Two cables, 6 and 5 mm thick, pass through the hollow shaft of a robot's wrist joint, which spins at up to 3,700 rpm around them; a tube fixed to the wrist must shield them. Measured outward from its seat, a Ø64 recess with three M4 threads on a 52 mm circle, the reducer begins at 8.5 mm. The shaft and its pulley reach from 9.5 to 106.5 mm; their bore is Ø40 up to 99.5 mm and Ø54 beyond. A fixed guard plate with a Ø38 hole lies between 110.5 and 113.5 mm, and the cables roll over it while the wrist turns by ±120°. A rubber bush made for a Ø30 bore grips them from 90.5 to 100.5 mm. Provide 300 a year.

The gap decides the size: Ø36 outside leaves 2 mm to the spinning shaft and 1 mm to the guard. The bush sets the bore at 30 mm, so the wall is 3 mm, stiff enough for a tube that stands free over 110 mm.

It carries no torque but the drag of two cables, so it is turned from thick 6061 tube, flange and all, and anodised against wear. The flange fills the Ø64 recess and is centred by it. It is 3 mm thick, and with the M4 heads on top it ends 1.5 mm short of the reducer. Screws were chosen over a press fit, so that the tube can be changed when the wrist is open.

At 112.5 mm long it ends within the guard's thickness, so the cables meet a step of only 1 mm there. Its mouth is rounded by 2 mm.

The part in CadQuery (millimetres):

```python
"""J5 cable tube."""

import cadquery as cq

CLEAR = {3: 3.4, 4: 4.5, 5: 5.5, 6: 6.6, 8: 9, 10: 11, 12: 13.5}

J5_TUBE = (36, 30)
J5_TUBE_FLANGE = (64, 3)
J5_TUBE_Y = (-57.5, -170)
J5_TUBE_BOLTS = (4, 52, 3)  # a screw circle: thread, diameter, count

J5_TUBE_L = J5_TUBE_Y[0] - J5_TUBE_Y[1]

outer, inner = J5_TUBE[0] / 2, J5_TUBE[1] / 2
flange = (J5_TUBE_FLANGE[0] - 0.05) / 2
m, circle, count = J5_TUBE_BOLTS

result = (
    cq.Workplane("XZ")
    .moveTo(inner, 0)
    .lineTo((J5_TUBE_FLANGE[0] - 1) / 2, 0)
    .lineTo(flange, 0.5)
    .lineTo(flange, J5_TUBE_FLANGE[1])
    .lineTo(outer, J5_TUBE_FLANGE[1])
    .lineTo(outer, J5_TUBE_L - 0.5)
    .lineTo(outer - 0.5, J5_TUBE_L)
    .lineTo(inner + 2, J5_TUBE_L)
    .tangentArcPoint((inner, J5_TUBE_L - 2), relative=False)
    .close()
    .revolve(360, (0, 0, 0), (0, 1, 0))
    # tube screws
    .faces("<Z")
    .workplane(origin=(0, 0, 0))
    .polarArray(circle / 2, 0, 360, count)
    .hole(CLEAR[m])
)
```
